A screw-terminal relay socket needs an insulating housing, 100,000 a year, for 17 A and 240 V AC in a dry cabinet. In mm from the octal axis and the mounting plane (z 0), it stops the 3.2 beads of eight 2.38 pins, on a 17.45 circle, at z 25.25, and takes an 8 mm post, keyed to 5.2 at +y between pins; a clip round each pin reaches z 22.95, and its conductor ends in a pad, top at z 12, on a 6.8 × 8.4 nut at x ±4.8 or ±14.4, y ±18.5, where an M3.5 screw clamps two 2.05 wires at 0.8 N·m. A foot plate closes it at z 6.5 with eight 4 mm snap arms at the nuts' x and y ±24, a latch spring pushes it with 8.5 N at y −23.4, z 3.35, and M4 panel screws pass at x ±16.5.

The housing keeps eight live conductors apart and takes the forces of pins, screws and latch. I mould it in PBT-GF30 V0, which is stiff and flame-retardant beside joints that carry 17 A.

The terminals stand four at each end, 9.6 mm apart. A bay 8.1 mm wide leaves (8.1 − 3.5) / 2 = 2.3 mm beside the screw for a 2.05 mm wire, and 1.5 mm of wall between bays at the floor. The cell below is about 7.1 mm wide, so the 8.4 mm long nut cannot turn; 0.8 N·m presses it on the walls with about 800 / 8 = 100 N.

The pin holes are 2.7 mm, with 3.7 mm funnels that lead the pins in and seat their beads. Walls from 1 mm thick part the clips.

A peg of 2 × 1.2 mm takes the latch spring. A buttress ends 1.75 mm from the spring's axis, where 8.5 N gives about 33 MPa.

CAD program (build123d, mm):

```python
"""Socket body."""

from math import cos, radians, sin, sqrt
from build123d import *

DRAFT = 0.7
PLAY, FIT = 0.2, 0.1  # where pieces move, and where they sit
SIDES = (-1, 1)
QUARTERS = [(sx, sy) for sy in SIDES for sx in SIDES]
PIN_CIRCLE = 17.45
POST_D = 8
KEY_W = 2.2
KEY_R = 5.2
PIN_NEAR = PIN_CIRCLE / 2 * sin(radians(22.5))
PINS = [(-PIN_CIRCLE / 2 * sin(radians(22.5 + 45 * k)), PIN_CIRCLE / 2 * cos(radians(22.5 + 45 * k))) for k in range(8)]
SOCKET_W, SOCKET_L = 40, 51
FOOT_H, PLATE_TOP, BAY_Z, DECK_Z, WALL_Z, BOSS_Z = 4, 6.5, 12, 15, 20.5, 25.5
DECK_L, BOSS_D, LOBE_X, LOBE_D = 23, 24.6, 9.6, 6.4
BAY_PITCH, BAY_W, BAY_BACK, SCREW_Y = 9.6, 8.1, 14.5, 18.5
MOUNT_PITCH, MOUNT_D = 33, 4.5  # two M4 panel screws, ISO 273 medium
PLATE_W = 35
CELL_L = 48.2
CELL_WALL = 1
PARTITION = 2.4
SEAT_LAP = 0.5
CELL_W = 4 * BAY_PITCH - PARTITION
WELL_D, WELL_Z, WELL_STEP_D, WELL_STEP_Z, PIN_HOLE, PIN_FUNNEL = 23, 23.2, 27, 13.9, 2.7, 3.7
RECESS_X, RECESS_L = 18.8, 4.3
PEG_W, PEG_T, PEG_Y, PEG_Z, PEG_LEAD = 2, 1.2, -24.6, 1, 0.7
SNAP_W = 4
BARB = 0.35
BARB_Z = 10.9
SNAP_Y = CELL_L / 2 - FIT / 2
STEM_Z = 4.9
STRIP_T = 0.8
RELIEF = 1
STRIP_Z = BAY_Z - STRIP_T
PAD_OUT = 21.5
CLIP_HEEL = 13.1
NUT_L = 8.4


def four(x, y):
    return Locations([(sx * x, sy * y) for sx, sy in QUARTERS])


def level(z):
    return Plane.XY.offset(z)


def keyed_post(grow):
    """Section of the octal post with its key."""
    with BuildSketch() as section:
        Circle(POST_D / 2 + grow)
        Rectangle(KEY_W + 2 * grow, KEY_R + grow, align=(Align.CENTER, Align.MIN))
    return section.sketch


def in_bays(y):
    return GridLocations(BAY_PITCH, 2 * y, 4, 2)


def socket_cells():
    """Plan of the eight walled cells under the socket; their walls keep the nuts from turning"""
    with BuildSketch() as cells:
        Rectangle(CELL_W, 2 * (SCREW_Y + PLAY) + NUT_L)
        with GridLocations(BAY_PITCH, 0, 4, 1):
            Rectangle(SNAP_W + 2 * PLAY, CELL_L)
        add(keyed_post(CELL_WALL + PLAY), mode=Mode.SUBTRACT)
        for angle in (0, 90):
            Rectangle(CELL_W, CELL_WALL, rotation=angle, mode=Mode.SUBTRACT)
            Rectangle(2 * sqrt(2) * BAY_PITCH, CELL_WALL, rotation=angle + 45, mode=Mode.SUBTRACT)
        with four(BAY_PITCH, BAY_PITCH + CELL_L / 2):
            SlotCenterToCenter(CELL_L, PARTITION, rotation=90, mode=Mode.SUBTRACT)
        with GridLocations(0, CELL_L + 2 * CLIP_HEEL + RELIEF, 1, 2):
            Rectangle(PARTITION, CELL_L, mode=Mode.SUBTRACT)
        with GridLocations(MOUNT_PITCH, 0, 2, 1):
            Circle(MOUNT_D / 2 + CELL_WALL + FIT, mode=Mode.SUBTRACT)
    return cells.sketch


with BuildPart() as body:
    with BuildSketch(level(FOOT_H)):
        RectangleRounded(SOCKET_W, SOCKET_L, 0.5)
    extrude(amount=WALL_Z - FOOT_H, taper=DRAFT)
    with BuildSketch(level(DECK_Z)):
        Rectangle(2 * SOCKET_W, DECK_L)
    extrude(amount=WALL_Z, taper=-DRAFT, mode=Mode.SUBTRACT)
    fillet(body.edges().group_by(Axis.Z)[-1], 0.25)
    # Terminal bays; the outer ones widen at the back
    with BuildSketch(level(BAY_Z)), in_bays(SOCKET_L / 2):
        Rectangle(BAY_W, SOCKET_L - 2 * BAY_BACK)
    extrude(amount=WALL_Z, taper=-DRAFT, mode=Mode.SUBTRACT)
    with BuildSketch(level(BAY_Z)), four(RECESS_X - 1, BAY_BACK + RECESS_L / 2):
        Rectangle(2, RECESS_L)
    extrude(amount=WALL_Z, taper=-DRAFT, mode=Mode.SUBTRACT)
    # Raised octal seat
    with BuildSketch(level(DECK_Z)):
        Circle(BOSS_D / 2)
        with four(LOBE_X, PIN_NEAR):
            Circle(LOBE_D / 2)
    extrude(amount=BOSS_Z - DECK_Z, taper=DRAFT)
    fillet(body.edges().group_by(Axis.Z)[-1], 0.5)
    # Seat of the bottom plate, cells, and stepped wells for the clips
    with BuildSketch(level(FOOT_H)):
        Rectangle(PLATE_W, 2 * SOCKET_L)
        Rectangle(CELL_W + 2 * SEAT_LAP, CELL_L)
    extrude(amount=PLATE_TOP - FOOT_H, mode=Mode.SUBTRACT)
    for across, top in ((2 * SOCKET_L, BAY_Z), (WELL_STEP_D, WELL_STEP_Z), (WELL_D, WELL_Z)):
        with BuildSketch(level(PLATE_TOP)):
            add(socket_cells())
            Circle(across / 2, mode=Mode.INTERSECT)
        extrude(amount=top - PLATE_TOP, taper=DRAFT, mode=Mode.SUBTRACT)
    # A terminal is held down at both ends: its nut by two sills, and its pad by the bay's back wall
    with BuildSketch(level(STRIP_Z)), in_bays((PAD_OUT + FIT + CELL_L / 2) / 2):
        Rectangle(BAY_W - 2 * PLAY, CELL_L / 2 - PAD_OUT - FIT)
        Rectangle(SNAP_W + PLAY, CELL_L / 2, mode=Mode.SUBTRACT)
    extrude(amount=STRIP_T)
    with BuildSketch(level(BARB_Z - FIT)), in_bays(SNAP_Y + BARB / 2):  # ledges for the snap arms
        Rectangle(SNAP_W + PLAY, BARB + PLAY + FIT)
    extrude(amount=BAY_Z - BARB_Z + FIT, mode=Mode.SUBTRACT)
    # Funnels lead the pins in and seat their beads; the bore takes the keyed post
    with Locations(level(BOSS_Z)), Locations(PINS):
        CounterSinkHole(PIN_HOLE / 2, PIN_FUNNEL / 2, BOSS_Z - WELL_Z, counter_sink_angle=90)
    with BuildSketch(level(BOSS_Z)):
        add(keyed_post(PLAY))
    extrude(amount=FOOT_H - BOSS_Z, taper=DRAFT, mode=Mode.SUBTRACT)
    with BuildSketch(level(DECK_Z)), GridLocations(MOUNT_PITCH, 0, 2, 1):
        Circle(MOUNT_D / 2)
    extrude(amount=FOOT_H - DECK_Z, taper=-DRAFT, mode=Mode.SUBTRACT)
    # Buttressed peg that seats the latch spring and stops the latch
    with BuildSketch(level(PLATE_TOP)), Locations((0, PEG_Y + PEG_T)):
        Rectangle(PEG_W, 2 * PEG_T)
    extrude(amount=STEM_Z + PLAY - PLATE_TOP, taper=DRAFT)
    with BuildSketch(level(PLATE_TOP)), Locations((0, PEG_Y + PEG_T / 2)):
        Rectangle(PEG_W, PEG_T)
    extrude(amount=PEG_Z - PLATE_TOP, taper=DRAFT)
    chamfer(body.edges().group_by(Axis.Z)[0].sort_by(Axis.Y)[-1], PEG_LEAD)

result = body.part
```
